Design the front lip of a floor dryer's squeegee. Suction works between this lip and a closed rear one; the front lip must let the water in but keep the air fast.

It lies against the front of a curved steel wall. The wall's front face is an arc of radius 1,100 mm about a centre ahead of it, 24 degrees to each side, and stands from 17 to 47 above the floor. Six M5 threads sit in it at a height of 36, at 4.5, 13.5 and 22.5 degrees each side. A curved strip clamps the lip there.

At 26 degrees each side, on the same arc, the rear lip comes up to it. The two must touch there and close the chamber. The lip's lower edge runs on the floor, and its top may not rise above 50.

It drags over wet stone with detergent and grit, and is replaced when worn. The first fit takes 300 a year.

The lip must bend over joints in the stone and seal at its ends, so it is a strip of natural rubber, 3 mm thick. Sheet cut flat will do: on a radius of 1,100 it takes the wall's curve easily, and needs no mould.

It is 49.5 high, from the floor to just under the 50 limit. Below the wall 17 mm are free to bend. It reaches 26 degrees to each side, 2 degrees or about 38 mm past the wall, where the soft end meets the rear lip and shuts the chamber.

Water enters through six notches in the lower edge, each 6 wide and 10 high, at 3, 9 and 18 degrees each side. Together they open only 360 mm², so the air has to rush through them. They stay below the wall, and none lies under a screw. Six 5.5 holes match the M5 threads.

The part in build123d (millimetres):

```python
"""Front blade."""

import math
from functools import cache
from build123d import *

CLEAR = {3: 3.4, 4: 4.5, 5: 5.5, 6: 6.6, 8: 9}  # ISO 273 medium
WELD_NUT = {5: (7, 10, 4, 0.7), 8: (10.5, 14, 6.5, 0.9)}  # DIN 929: hole, across flats, height, height of the pilot
STRAP_T = 2
BEAM_R = 802
BEAM_Z = (17, 50)
BEAM_T = 3
FRONT_R = 1100  # the front blade's flatter curve meets the rear blade at the tips, and shuts the chamber
BLADE_T, BLADE_ANGLE, WALL_ANGLE, BLADE_SCREW_STEP = (3, 4), (26, 37), (24, 34), (9, 12)
BLADE_SCREWS, BLADE_SCREW_Z, BLADE_STRAP_Z = [[step * (k - 2.5) for k in range(6)] for step in BLADE_SCREW_STEP], 36, (26, 48)
NOTCH_ANGLES = (-18, -9, -3, 3, 9, 18)
BLADE_NOTCH = (6, 20)
WALL_Z, BLADE_Z = (BEAM_Z[0], BEAM_Z[1] - BEAM_T), (0, BEAM_Z[1] - 0.5)
BANDS = {
    "Front wall": (FRONT_R, BEAM_T, WALL_Z, WALL_ANGLE[0], BLADE_SCREWS[0], WELD_NUT[5][0]),
    "Rear wall": (BEAM_R - BEAM_T, BEAM_T, WALL_Z, WALL_ANGLE[1], BLADE_SCREWS[1], WELD_NUT[5][0]),
    "Front blade": (FRONT_R - BLADE_T[0], BLADE_T[0], BLADE_Z, BLADE_ANGLE[0], BLADE_SCREWS[0], CLEAR[5]),
    "Rear blade": (BEAM_R, BLADE_T[1], BLADE_Z, BLADE_ANGLE[1], BLADE_SCREWS[1], CLEAR[5]),
    "Front strap": (FRONT_R - BLADE_T[0] - STRAP_T, STRAP_T, BLADE_STRAP_Z, WALL_ANGLE[0], BLADE_SCREWS[0], CLEAR[5]),
    "Rear strap": (BEAM_R + BLADE_T[1], STRAP_T, BLADE_STRAP_Z, WALL_ANGLE[1], BLADE_SCREWS[1], CLEAR[5]),
}


def outline(corners):
    """A face from corners (x, y) or (x, y, radius)."""
    if sum(a[0] * b[1] - a[1] * b[0] for a, b in zip(corners, [*corners[1:], corners[0]])) < 0:
        corners = corners[::-1]
    face = Face(Wire.make_polygon([c[:2] for c in corners]))
    for x, y, *radius in corners:
        if any(radius):
            face = face.fillet_2d(radius[0], [min(face.vertices(), key=lambda v: math.hypot(v.X - x, v.Y - y))])
    return face


def oblong(w, h, r=0, x=0, y=0):
    return outline([(x + i * w / 2, y + j * h / 2, r) for i, j in ((1, -1), (1, 1), (-1, 1), (-1, -1))])


def bow(r0, r1, angle):
    """A curved band behind the origin, reaching the angle to each side."""
    arcs = [[polar(r, a - 90) for a in (-angle, 0, angle)] for r in (r1, r0)]
    return Face(Wire([Edge.make_three_point_arc(*arcs[0]), Edge.make_line(arcs[0][2], arcs[1][2]), Edge.make_three_point_arc(*arcs[1][::-1]), Edge.make_line(arcs[1][0], arcs[0][0])]))


def polar(r, angle):
    return r * math.cos(math.radians(angle)), r * math.sin(math.radians(angle))


def facing(point, way, x_dir=None):
    """A place at the point, whose Z points that way."""
    way = Vector(way).normalized()
    x_dir = Vector(x_dir or (FORE if abs(way.X) > 0.8 else RIGHT))
    return Location(Plane(point, x_dir - way * x_dir.dot(way), way))


def bore(places, d, depth):
    """Holes in the part being built, reaching depth to each side of their places."""
    with Locations(*places):
        Cylinder(d / 2, 2 * depth, mode=Mode.SUBTRACT)


def pad(face, z0, z1, at=Location(), mode=Mode.ADD):
    """A sketch extruded from z0 to z1 along the Z of a place."""
    extrude(at * Pos(0, 0, z0) * face, z1 - z0, dir=at.z_axis.direction, mode=mode)


RIGHT = (1, 0, 0)
FORE = (0, 1, 0)
AFT = (0, -1, 0)
CUT = Mode.SUBTRACT


def on_curve(r, angles, z, outward=True):
    """Places on the squeegee's curve that look aft, or forward if not outward."""
    return [Rot(0, 0, a) * facing((0, -r, z), AFT if outward else FORE, RIGHT) for a in angles]


def curved_strip(r, t, heights, angle, screws, hole, notches=()):
    with BuildPart() as band:
        pad(bow(r, r + t, angle), *heights)
        bore(on_curve(r, screws, BLADE_SCREW_Z), hole, 6)
        for place in on_curve(r, notches, 0):
            pad(oblong(*BLADE_NOTCH), -6, 6, place, CUT)
    return band.part


@cache
def make_front_blade():
    """Its notches let the water in."""
    return curved_strip(*BANDS["Front blade"], NOTCH_ANGLES)


result = make_front_blade()
```
